- Passes an air cylinder's push into the underside of a steel box beam, 80 mm wide, 100 mm high, with 5 mm walls.
- Datum: the beam's axis, at the cylinder's rod pin. The pin lies 90 mm below the axis, in a lug 15.9 mm thick and 90 mm long at its root, welded under this part.
- The push reaches 14 kN. At the top of the lift, up to 8.4 kN of it acts along the beam, with 11.3 kN pressing the part against it.
- Four M10 bolts pass beside the beam to a plate on top.
- A 16 mm spring pin, 20 mm long, enters the beam's underside 58 mm toward the beam's pivot.
- The bracket must come off for service.
- 200 a year.

The cylinder presses this plate against the beam, so the bolts only hold it up. The real risk is sliding: 8.4 kN along the beam is too much to trust to friction on paint. A drilled 16 mm hole takes the spring pin, which bears on the plate with 8,400 / (16 × 12.7) = 41 MPa.

The plate is S235, 12.7 mm thick, laser-cut and tumbled, then drilled. At that thickness the spring pin passes the plate and the beam's 5 mm wall with 2 mm to spare.

It is 150 mm long. The 8.4 kN acts about 40 mm under the beam and tries to tip the plate, which shifts the upward push by 8.4 × 40 / 11.3 = 30 mm. That stays well inside the 75 mm half length.

It is 124 mm wide. The 11 mm bolt holes lie 92 mm apart across, which leaves 1 mm between bolt and beam, and 116 mm apart along it.

The part in OpenSCAD (millimetres):

```openscad
// Clamp base. The origin is the middle of its underside, 62.7 mm below the beam's axis; z points to the beam, x away from the beam's pivot.

$fn = 96;

T13 = 12.7;
CLEAR_10 = 11;
CLAMP_L = 150;
CLAMP_W = 124;
CLAMP_PITCH = [116, 92];
CLAMP_R = 6;
DOWEL_X = -58;
DOWEL_D = 16;
eps = 0.01;

module corners(x_pitch, y_pitch) {
    for (sx = [-1, 1], sy = [-1, 1])
        translate([sx * x_pitch / 2, sy * y_pitch / 2])
            children();
}

module clamp_plate(thickness) {
    linear_extrude(thickness)
        difference() {
            offset(r = CLAMP_R)
                square([CLAMP_L - 2 * CLAMP_R, CLAMP_W - 2 * CLAMP_R], center = true);
            corners(CLAMP_PITCH[0], CLAMP_PITCH[1])
                circle(d = CLEAR_10);
        }
}

difference() {
    clamp_plate(T13);
    translate([DOWEL_X, 0, -eps])
        cylinder(d = DOWEL_D, h = T13 + 2 * eps);
}
```
